Each bending joint in the spine of our air-driven robot turns on a steel pin of 5.97 mm diameter. We need the plain bearing between that pin and the aluminium link, two to a joint.

The link is 16 mm wide and has an 8 mm reamed hole right through; one bearing enters from each side. The gap between the cheeks of the fork outside it is 18 mm wide, and the joint should keep about 0.2 mm of side play in total. The fork's floor is 12 mm from the pin's axis, so stay within that.

Muscles and springs together push up to 1.4 kN through the joint. It swings slowly, 20° either way, and gets no regular greasing. Eight bearings a year.

Half of 1.4 kN falls on each bearing. Over a 6 mm pin and 6 mm of length that is 700 / 36 = 19 MPa. Acetal could creep under that in time. Phosphor bronze carries it, and suits slow swinging on steel.

Each bush is turned and reamed. The body is 8.04 mm across, a firm press in the 8 mm hole. Pressing closes the bore a little, so I ream it to 6.05 mm beforehand. Two bodies of 6 mm leave 4 mm free in the middle of the link. Bronze doesn't lubricate itself, so pack that space with grease, and grease both bores, before the pin goes in.

A flange keeps aluminium from rubbing on aluminium. Its thickness follows from the gap: (18 − 16 − 0.2) / 2 = 0.9 mm. At 16 mm across it spreads side loads and stays well clear of the fork's floor. Lead-ins of 0.3 mm help the bush start straight.

CAD program (CadQuery, mm):

```python
"""Spine bush."""

import cadquery as cq

PIN_D = 6
BUSH_D = 8
BUSH_L = 6
BUSH_FLANGE_D = 16
BUSH_FLANGE = 0.9
METAL_FIT = (0.04, 0.05)
LEAD_IN = 0.3


def turned(profile):
    """Revolves (radius, z) points about z."""
    return cq.Workplane("XZ").polyline(profile).close().revolve(360, (0, 0, 0), (0, 1, 0))


def bush_profile(shaft, d, length, flange_d, flange, fit):
    """A flanged bush, its flange above z = 0, with a lead-in at either end."""
    r, bore = (d + fit[0]) / 2, shaft + fit[1]
    return [
        (bore / 2, -length),
        (r - LEAD_IN, -length),
        (r, LEAD_IN - length),
        (r, 0),
        (flange_d / 2, 0),
        (flange_d / 2, flange - LEAD_IN),
        (flange_d / 2 - LEAD_IN, flange),
        (bore / 2, flange),
    ]


SPINE_BUSH = bush_profile(PIN_D, BUSH_D, BUSH_L, BUSH_FLANGE_D, BUSH_FLANGE, METAL_FIT)

result = turned(SPINE_BUSH)
```
